We need the floor that joins a laboratory robot's cabinet to its stand. Measure from the middle of the cabinet's front face, x to the right and y to the rear.

Below lie the stand's legs and its 40 mm T-slot side rails (slot 8), flush on top and centred on x ±283.5. Above, at the same x, eight 40 mm profile posts with M8 cores stand at y 21.5, 62, 598 and 638.5. They bring down about 100 kg. Covers lie against the posts' outer faces, so nothing may pass x ±303.5, y 1.5 or y 658.5.

A drip tray, 446 x 654 mm, lies on the floor with its middle at x -35, y 330. Five cables of 3 to 7 mm come up from the stand at y 604, between x 203 and 257, and must stay clear of the tray. The floor is also an earth point of the cabinet. 20 a year.

The posts stand straight over legs and rails, so the floor is squeezed rather than bent, and a flat plate is enough. I cut it from 6061 by laser, 607 x 657 mm, flush with the posts.

The posts' M8 screws come from below, where the plate lies on the stand, so their heads must be sunk. A countersunk M8 head is 5.0 mm high, which sets the thickness at 6 mm. Four 9 mm holes at y 120 and 540 take the screws down into the side rails' slots.

The cables get a slot of 68 x 22 mm with its middle at x 226. It starts at x 192, 4 mm beside the tray's edge, and leaves 64 x 18 mm inside a 2 mm rubber lining. The plate stays uncoated for the earth connection, and an M4 thread takes the wire. The edges are drawn sharp; break them 0.25 mm after cutting.

CAD program (CadQuery, mm):

```python
"""Base plate."""

import cadquery as cq

SIDES = (-1, 1)
CLEAR = {3: 3.4, 4: 4.5, 5: 5.5, 6: 6.6, 8: 9}
CONE = 2.24  # ISO 10642 head, in thread diameters
WIDTH, DEPTH = 610, 660
SKIN = 1.5  # sheet of all covers; the plate's cut edges are broken 0.25, which isn't drawn
FRAME_PLAY = 0.5
BASE_T = 6
BAR = 40
BAR_R = 3
FRAME_X = WIDTH / 2 - SKIN
POST_X = FRAME_X - BAR / 2
FRONT_Y, REAR_Y = SKIN + BAR / 2, DEPTH - SKIN - BAR / 2
CORNERS = [(s * POST_X, y) for s in SIDES for y in (FRONT_Y, REAR_Y)]
PROPS = [(s * POST_X, y) for s in SIDES for y in (FRONT_Y + BAR + FRAME_PLAY, REAR_Y - BAR - FRAME_PLAY)]  # the posts next to the corner posts
FLOOR_SCREWS = [(s * POST_X, y) for s in SIDES for y in (120, 540)]
LOOM_Y = 604
LOOM_W = 18
GROMMET_WALL = 2
BASE_SLOT_X = 226
BASE_SLOT_L = 68
LINED_W = LOOM_W + 2 * GROMMET_WALL
BASE_EARTH = (225, 520)

plate = (
    cq.Workplane("XY", origin=(0, DEPTH / 2, 0))
    .box(2 * FRAME_X, DEPTH - 2 * SKIN, BASE_T, centered=(True, True, False))
    .edges("|Z")
    .fillet(BAR_R)
)

plate = (
    plate.faces(">Z")
    .workplane(origin=(0, 0, 0))
    .tag("top")
    .pushPoints([(BASE_SLOT_X, LOOM_Y)])
    .slot2D(BASE_SLOT_L, LINED_W)
    .cutThruAll()
    .workplaneFromTagged("top")
    .pushPoints(FLOOR_SCREWS)
    .hole(CLEAR[8])
    .workplaneFromTagged("top")
    .pushPoints([BASE_EARTH])
    .hole(4)
)

# countersunk from below, where the workplane's y points to the front
plate = (
    plate.faces("<Z")
    .workplane(origin=(0, 0, 0))
    .pushPoints([(x, -y) for x, y in CORNERS + PROPS])
    .cskHole(CLEAR[8], CONE * 8, 90)
)

result = plate
```
